This shaft takes up to 2.8 N m, in either direction, out of a planetary gearbox inside a conveyor roller, and it also centres the sun gear of the last stage. With zero at the gear side of the last carrier, the carrier's hexagonal hole (9.5 mm across flats, 10.8 mm over corners) runs outward to 10.5 mm and must sit without play; two 12 x 28 x 8 mm ball bearings fill 12 to 28 mm and must not shift, and a hub with the same hexagonal hole, slid on at assembly, lies from 33.5 to 63.5 mm, with the next part at 72.5 mm. Inward, the sun's 5 mm bore runs from 0.5 to 23 mm and turns about 1,000 rpm faster, and it must be centred before its teeth meet the planets, whose ends lie at 11.2 mm; the yearly number is 50,000.

Everything on this shaft lies on one axis, so it is turned from C45 bar, and only the two hexagons are milled. They carry the torque without keys. Taking just the 9.4 mm circle inside the thinner one, the stress is 16 × 2,800 / (π × 9.4³) = 17 MPa.

The carrier's hexagon is 0.02 mm over its hole, for a tight fit, and a 30° cone leads it in. The hub's hexagon is 0.1 mm under, so the hub slides on until it meets the step of the bearing journal.

A collar 15 mm across and 1.5 mm long stops the carrier on one side and the bearings on the other. A circlip groove at 28 mm holds the bearings against it.

The inner end is a 4.94 mm pilot, free to turn in the sun's bore. It is 13 mm long, so it enters the sun 1.8 mm before the planets reach the teeth. A 1 mm chamfer helps it find the hole.

CAD program (FreeCAD, mm):

```python
"""Output shaft."""

import math
import FreeCAD as App
import Part
from FreeCAD import Vector

LEAD = 0.5
MID_ID, MID_W = 12, 8  # ISO 15, 6001
MID_JOURNAL = MID_ID + 0.005  # about k6
CLIPS = {MID_ID: 11.5}  # DIN 471: groove
CLIP_SLOT = 1.1
STAR_L = 14
NOSE_L = 16
KEY_PLAY = 0.1
DRIVE_HUB_X = 197
CARRIER2_X = 163.5
CARRIER2_L = 10.5
PILOT_D, PILOT_L, PILOT_PLAY = 5, 13, 0.06  # centres the second sun before its teeth meet the planets
OUTPUT_AF, OUTPUT_CORNERS, OUTPUT_COLLAR_D, KEY_PRESS = 9.5, 10.8, 15, 0.02
OUTPUT_BEARING_X = 175.5


def rod(d, start, end, draft=0):
    """A round length; with draft it narrows from start to end."""
    length = end - start
    if draft == 0:
        return Part.makeCylinder(d / 2, length, Vector(0, 0, start))
    end_r = d / 2 - length * math.tan(math.radians(draft))
    return Part.makeCone(d / 2, end_r, length, Vector(0, 0, start))


def hexagon(flats, corners, start, end):
    """A hexagonal length with its corners rounded to a diameter."""
    half_arc = 30 - math.degrees(math.acos(flats / corners))

    def point(angle):
        a = math.radians(angle)
        return Vector(corners / 2 * math.cos(a), corners / 2 * math.sin(a), start)

    edges = []
    for angle in range(0, 360, 60):
        edges.append(Part.Arc(point(angle - half_arc), point(angle), point(angle + half_arc)).toShape())
        edges.append(Part.LineSegment(point(angle + half_arc), point(angle + 60 - half_arc)).toShape())
    return Part.Face(Part.Wire(edges)).extrude(Vector(0, 0, end - start))


def rims(body, *places):
    """The round edges at each (diameter, z)."""
    return [edge for edge in body.Edges if isinstance(edge.Curve, Part.Circle)
            and any(abs(2 * edge.Curve.Radius - d) < 0.01
                    and (edge.Curve.Center - Vector(0, 0, z)).Length < 0.01 for d, z in places)]


def clip_groove(d, start):
    """The ring to cut away for a clip."""
    return rod(d + 1, start, start + CLIP_SLOT).cut(rod(CLIPS[d], start, start + CLIP_SLOT))


bearing, hub = OUTPUT_BEARING_X - CARRIER2_X, DRIVE_HUB_X - CARRIER2_X

key = hexagon(OUTPUT_AF + KEY_PRESS, OUTPUT_CORNERS + KEY_PRESS, 0, CARRIER2_L)
key = key.common(rod(OUTPUT_AF - LEAD, 0, CARRIER2_L, -30))  # leads it into the carrier
shaft = key.multiFuse([
    rod(PILOT_D - PILOT_PLAY, -PILOT_L, 0),
    rod(OUTPUT_COLLAR_D, CARRIER2_L, bearing),
    rod(MID_JOURNAL, bearing, hub),
    hexagon(OUTPUT_AF - KEY_PLAY, OUTPUT_CORNERS - KEY_PLAY, hub, hub + STAR_L + NOSE_L),
]).removeSplitter()
shaft = shaft.cut(clip_groove(MID_ID, bearing + 2 * MID_W))
shaft = shaft.makeChamfer(2 * LEAD, rims(shaft, (PILOT_D - PILOT_PLAY, -PILOT_L)))
shaft = shaft.makeChamfer(0.3, rims(shaft, (MID_JOURNAL, hub)))

result = shaft
Part.show(result)
```
